Please design the piece that joins a small robot gear to the next wrist link. Its peak torque is 28 N m, and 8,000 are needed a year.

From the gear's output face, outward: the gear has a 50 mm outside diameter for centring and eight M3 threads on a 44 mm circle, starting 6 mm behind the face. Its screws are 20 mm long and may enter by 6.4 mm. The next link is a socket of 67 mm bore whose edge lies at 3.5 mm and whose floor lies at 11 mm. Six M3 countersunk screws, 8 mm long, come in radially through its 3.3 mm wall at 7.1 mm, 60° apart, the first 30° from a gear screw. A sealing ring of 67.1 mm bore must be kept central between 1.8 and 3.5 mm. A 12.04 mm cable tube with 10 mm bore is pressed in, 6 mm deep. The housing around the gear leaves 70 mm, back to a ring of fixed screw heads 3 mm behind the gear's face.

Everything here is round or on a circle, so I turn a solid disc of 6061-T6, then drill it and tap the rim in a jig. It is 11 mm thick, from the gear's face to the socket's floor, and 66.95 mm across, which gives 0.05 mm of play in the socket. The same diameter runs on past the gear face and keeps the sealing ring central. A 2 mm deep recess centres it on the gear.

The radial threads share 28/(0.0335 × 6) = 139 N each. Their holes are 7 mm deep. Two of them point straight at a gear screw's counterbore, with about 1 mm of metal between, so they cannot go deeper.

The gear screws' heads lie 3.4 mm deep in 6 mm counterbores, over 7.6 mm of metal. At about 2 kN each and a friction of 0.15, eight of them hold some 53 N m. The wires' hole has a rounded mouth.

The part in CadQuery (millimetres):

```python
"""Wrist output flange. The gear's output face is at z = -43, and outward is -z."""

import math
import cadquery as cq

LEAD_IN = 0.5
PILOT_PLAY = 0.025
PITCH = {3: 0.5}
CLEAR = {3: 3.4}
CAP_HEAD = {3: 5.5}

out = 46.5
z_spline, spline_h, spline_r = -43, 6, 25  # size 14 gear
screw, screws, out_circle, gear_screw, out_thread = 3, 8, 22, 20, 6.4
tube_r, tube_bore_r = 6, 5
z_bearing = z_spline + spline_h

WRIST_SPIGOT_R = 33.5
WRIST_SPIGOT = 7.5
WRIST_SCREWS = 6
WRIST_SCREW_AT = 3.6


def drilled(d, depth, thread):
    """The room of a blind tapped hole going inward along x from the spigot's side."""
    core = (d - PITCH[d]) / 2
    tip = core * math.tan(math.radians(20))
    return (
        cq.Workplane("XZ", origin=(WRIST_SPIGOT_R, 0, -out - WRIST_SCREW_AT))
        .polyline([(1, 0), (1, d / 2), (-thread, d / 2), (-thread, core), (-depth, core), (-depth - tip, 0)])
        .close()
        .revolve(360, (0, 0, 0), (1, 0, 0))
    )


SPIGOT_R = WRIST_SPIGOT_R - PILOT_PLAY
WRIST_FACE = -out - WRIST_SPIGOT
rim, seat = z_spline + 2, z_spline - 6
mouth_r = 1.2
out_screw_seat = z_bearing + out_thread - gear_screw

# From the rim that centres on the circular spline to the mouth of the cable tube.
flange = (
    cq.Workplane("XZ")
    .moveTo(SPIGOT_R - LEAD_IN, WRIST_FACE)
    .lineTo(SPIGOT_R, WRIST_FACE + LEAD_IN)
    .lineTo(SPIGOT_R, rim - LEAD_IN)
    .lineTo(SPIGOT_R - LEAD_IN, rim)
    .lineTo(spline_r + LEAD_IN, rim)
    .lineTo(spline_r, rim - LEAD_IN)
    .lineTo(spline_r, z_spline)
    .lineTo(tube_r + LEAD_IN, z_spline)
    .lineTo(tube_r, z_spline - LEAD_IN)
    .lineTo(tube_r, seat)
    .lineTo(tube_bore_r, seat)
    .lineTo(tube_bore_r, WRIST_FACE + mouth_r)
    .tangentArcPoint((tube_bore_r + mouth_r, WRIST_FACE), relative=False)
    .close()
    .revolve(360, (0, 0, 0), (0, 1, 0))
)

flange = (
    flange.faces("<Z")
    .workplane(origin=(0, 0, WRIST_FACE))
    .polarArray(out_circle, 0, 360, screws)
    .cboreHole(CLEAR[screw], CAP_HEAD[screw] + 0.5, out_screw_seat - WRIST_FACE)
)

spigot_hole = drilled(3, 7, 5.9)
for k in range(WRIST_SCREWS):
    flange = flange.cut(spigot_hole.rotate((0, 0, 0), (0, 0, 1), 30 + k * 360 / WRIST_SCREWS))

result = flange
```
